This part closes one end of a heavy-lift drone's box body and ties the two rotor arms of that end together; each arm lifts 1,210 N at 1,064 mm from the centre line. From the body's centre, hinge plates lie on its edges at z ±190 and, outside y ±268, slope 48° toward mid-height; their M6 screws sit at y ±200 and ±245 and at 38 and 82 mm down each slope. Lock posts bear on its inner face with M6 screws at y ±333.5, z ±28 and 10 mm dowels at z ±48, while the flanks' flanges meet it at y ±225 and floor and deck at its lower and upper edges; a battery tray screws to its inner face at z -179, an end panel's frame to its outer one. At the rear a height sensor also screws to the outer face of the left wing, with two M4 screws 326 mm from the centre line at z ±11. The craft flies in rain, must be light, and needs 40 of these a year.

The two arms push up on opposite sides, so their moments can cancel inside one part. I therefore make the frame and both wings from a single 12 mm plate of 6061-T6, 690 mm wide and 380 high, with no joint between the arms.

Laser cutting gives the outline and openings. Holes and threads follow in a drill jig. The plate is thick enough for M6 threads in its edge, with 3 mm of metal on either side, so the hinge plates screw straight on.

Openings leave a cross of 12 mm bars in the middle and a triangulated lattice in each wing. The upper and lower chords are 19 mm deep and about 361 mm apart. At the centre line the moment is at most 1,210 x 1.064 = 1,287 N m, so each chord carries up to 3.6 kN. Where threaded holes cut it, that is about 22 MPa. Window corners are rounded at 12 mm in the middle and 6 mm in the wings.

The model, in FreeCAD:

```python
"""End frame. One plate ties both arms of an end together; its wings stand out as the corner lattices.
x runs outward from the plate's inner face, y and z from the body's centre. The rear frame is turned half round, so its left wing is at -y."""

import math
import FreeCAD as App
import Part
from FreeCAD import Vector

HALF_H = 190
FRAME_T = 12
FLOOR_SCREW_Y = (-150, -60, 60, 150)
END_SCREW_Y, END_SCREW_Z = 225, (-135, -45, 45, 135)
BEZEL_SCREW_Y, BEZEL_SCREW_Z = 227, 181
PLATE_T = 8
PLATE_BEND = 16
PLATE_SLOPE = 48
PLATE_KNEE_Y = 272
WING_Y, WING_SCREW_Y, WING_SCREW_S = 345, (200, 245), (38, 82)
POST_SCREW_Y = 333.5
POST_SCREW_Z = 28
DOWEL_D = 10
DOWEL_Z = 48
TRAY_SCREW_Y = (-158, -30, 30, 158)
TRAY_SCREW_Z = 11
LIDAR_SCREW = (326, 11)
PITCH = {3: 0.5, 4: 0.7, 5: 0.8, 6: 1, 8: 1.25, 10: 1.5}
CLEAR = {3: 3.4, 4: 4.5, 5: 5.5, 6: 6.6, 8: 9, 10: 11}
X = Vector(1, 0, 0)
Z = Vector(0, 0, 1)
BOTH = (-1, 1)


def tan(angle):
    return math.tan(math.radians(angle))


def polar(radius, angle):
    return radius * math.cos(math.radians(angle)), radius * math.sin(math.radians(angle))


def spots(points, way):
    """Places for holes and their screws: each a point on a face and the direction out of the metal."""
    return [(Vector(p), way) for p in points]


def holes(shape, places, d, depth):
    return shape.cut([Part.makeCylinder(d / 2, depth, p, way * -1) for p, way in places])


def blind_threads(shape, places, d, depth):
    shape = holes(shape, places, d, depth)
    return holes(shape, places, d - PITCH[d], depth + 2 * PITCH[d])


def mirrored(half):
    """A whole outline from the half that lies above its first axis."""
    return [*half, *[(a, -b) for a, b in half[::-1] if b]]


def window(corners, bar, radius):
    """The rounded face that is left between bars of that width along a convex outline."""
    points = [Vector(p) for p in corners]
    arcs = []
    for before, p, after in zip(points[-1:] + points[:-1], points, points[1:] + points[:1]):
        u, v = (before - p).normalize(), (after - p).normalize()
        inward = (u + v).normalize()
        sine = math.sin(u.getAngle(v) / 2)
        centre = p + inward * ((bar / 2 + radius) / sine)
        start, end = (centre + (w * inward.dot(w) - inward) * (radius / sine) for w in (u, v))
        arcs.append((start, centre - inward * radius, end))
    edges = []
    for arc, following in zip(arcs, arcs[1:] + arcs[:1]):
        edges.append(Part.Arc(*arc).toShape())
        edges.append(Part.LineSegment(arc[2], following[0]).toShape())
    return Part.Face(Part.Wire(edges))


def windows(shape, outlines, bar, radius, depth):
    """Cuts openings to that depth on both sides of their plane."""
    cuts = []
    for outline in outlines:
        face = window(outline, bar, radius)
        face.translate(X * -depth)
        cuts.append(face.extrude(X * (2 * depth)))
    return shape.cut(cuts)


WING_KNEE = PLATE_KNEE_Y - PLATE_T * tan(PLATE_SLOPE / 2)
DOWNHILL = Vector(0, *polar(1, -PLATE_SLOPE))
WING_SPOTS = (spots([(FRAME_T / 2, y, HALF_H) for y in WING_SCREW_Y], Z)
              + spots([Vector(FRAME_T / 2, WING_KNEE, HALF_H) + DOWNHILL * s for s in WING_SCREW_S], X.cross(DOWNHILL)))


def reflected(places, b, c):
    """The same holes on the other side (b = -1), or underneath (c = -1)."""
    flip = lambda v: Vector(v.x, b * v.y, c * v.z)
    return [(flip(p), flip(way)) for p, way in places]


WING_TAPS = [s for b in BOTH for c in BOTH for s in reflected(WING_SPOTS, b, c)]
FRAME_FLOOR_TAPS, FRAME_DECK_TAPS = (spots([(FRAME_T / 2, y, c * HALF_H) for y in FLOOR_SCREW_Y], Z * c) for c in BOTH)
LIDAR_TAPS = spots([(FRAME_T, -LIDAR_SCREW[0], c * LIDAR_SCREW[1]) for c in BOTH], X)
FRAME_FLANK_TAPS = spots([(0, b * END_SCREW_Y, z) for b in BOTH for z in END_SCREW_Z], X * -1)
FRAME_TRAY_TAPS = spots([(0, y, TRAY_SCREW_Z - HALF_H) for y in TRAY_SCREW_Y], X * -1)
BEZEL_SCREWS = [(j * BEZEL_SCREW_Y / 2, k * BEZEL_SCREW_Z / 2) for j in range(-2, 3) for k in range(-2, 3) if 2 in (abs(j), abs(k))]
BEZEL_TAPS = spots([(FRAME_T, y, z) for y, z in BEZEL_SCREWS], X)
POST_HOLES, DOWEL_HOLES = (spots([(FRAME_T, b * POST_SCREW_Y, c * z) for b in BOTH for c in BOTH], X) for z in (POST_SCREW_Z, DOWEL_Z))

tip = HALF_H - (WING_Y - WING_KNEE) * tan(PLATE_SLOPE)
y, z, bar = 222, 177, 254
outline = mirrored([(WING_Y, tip), (WING_KNEE, HALF_H), (-WING_KNEE, HALF_H), (-WING_Y, tip)])
frame = window([(0, a, b) for a, b in outline], 0, PLATE_BEND).extrude(X * FRAME_T)
frame = windows(frame, [[(0, 0, 0), (0, b * y, z), (0, b * y, -z)] for b in BOTH] + [[(0, 0, 0), (0, y, c * z), (0, -y, c * z)] for c in BOTH], 12, 12, 2 * FRAME_T)
lattice = [[(bar, -58), (bar, 58), (313, 0)], *[[(y, c * z) for y, z in o] for c in BOTH for o in (
    [(bar, 174), (bar, 108), (314, 108)], [(bar, 96), (bar, 82), (322, 82), (322, 96)], [(260, 70), (317, 70), (317, 14)])]]
frame = windows(frame, [[(0, b * y, z) for y, z in o] for b in BOTH for o in lattice], 0, 6, 2 * FRAME_T)
frame = blind_threads(frame, WING_TAPS, 6, 14)
frame = blind_threads(frame, FRAME_FLOOR_TAPS + FRAME_DECK_TAPS, 5, 12)
frame = holes(frame, FRAME_FLANK_TAPS + FRAME_TRAY_TAPS, 5, FRAME_T)
frame = holes(frame, BEZEL_TAPS, 4, FRAME_T)
frame = holes(frame, LIDAR_TAPS, 4, FRAME_T)  # used at the rear only
frame = holes(frame, POST_HOLES, CLEAR[6], FRAME_T)
frame = holes(frame, DOWEL_HOLES, DOWEL_D, FRAME_T)

result = frame
Part.show(result)
```
